A compression spring pushes a small lever that swings just above a 10 mm aluminium plate. Design the fixed abutment for the spring's other end. Each machine has two of these levers, so 80 a year.

The spring is 11 mm across outside and 8 mm inside, and its axis runs parallel to the plate, 7 mm above it. At rest it is 39 mm long and pushes with up to 54 N; when the lever is thrown fully open, that rises to about 100 N.

An M6 × 40 screw must run along the spring's axis from the abutment. It keeps the spring from buckling, and its tip stops the lever 28 mm in front of the abutment's face. A label reel or liner spool turns over each abutment, with the underside of its disc 19 mm above the plate. Technicians lift that off and remove the abutment on site to change a spring, with access from above only.

One small block can hold the spring, the guide screw and the stop. It is sawn from 12 mm square 6061 bar, 32 mm long, and drilled in a jig; no face needs milling.

The M6 thread goes through the block 7 mm above its base, on the spring's axis. The block is 12 mm deep, so it gives two diameters of thread, and a 40 mm screw driven home from behind reaches out by exactly 28 mm. The screw must be threaded right up to its head: a common M6 × 40 cap screw has only 24 mm of thread and would jam with about 12 mm showing.

Two 4.5 mm holes, 20 mm apart, take M4 screws from above, one on either side of the spring. Between each of them and the M6 thread 4.75 mm of metal remain. M4 × 20 screws pass through the 12 mm block and enter the plate by 8 mm. Their button heads, 2.2 mm high, end 14.2 mm above the plate and clear the disc by 4.8 mm.

At 100 N the spring tries to tip the block with 100 × 7 mm = 0.7 N m. Two screws in the middle of a 12 mm deep base hold that easily.

The part in OpenSCAD (millimetres):

```openscad
// Spring block.

$fn = 96;

CLEAR_M4 = 4.5;
LEVER_T = 10;
LEVER_Z = 2;
SPRING_BLOCK = [32, 12, 12];
SPRING_BLOCK_PITCH = 20;
SPRING_Z = LEVER_Z + LEVER_T / 2;
eps = 0.01;

difference() {
    translate([-SPRING_BLOCK.x / 2, -SPRING_BLOCK.y / 2, 0])
        cube(SPRING_BLOCK);

    for (x = [-1, 1] * SPRING_BLOCK_PITCH / 2)
        translate([x, 0, -eps])
            cylinder(d = CLEAR_M4, h = SPRING_BLOCK.z + 2 * eps);

    translate([0, 0, SPRING_Z])
        rotate([90, 0, 0])
            cylinder(d = 6, h = SPRING_BLOCK.y + 2 * eps, center = true);
}
```
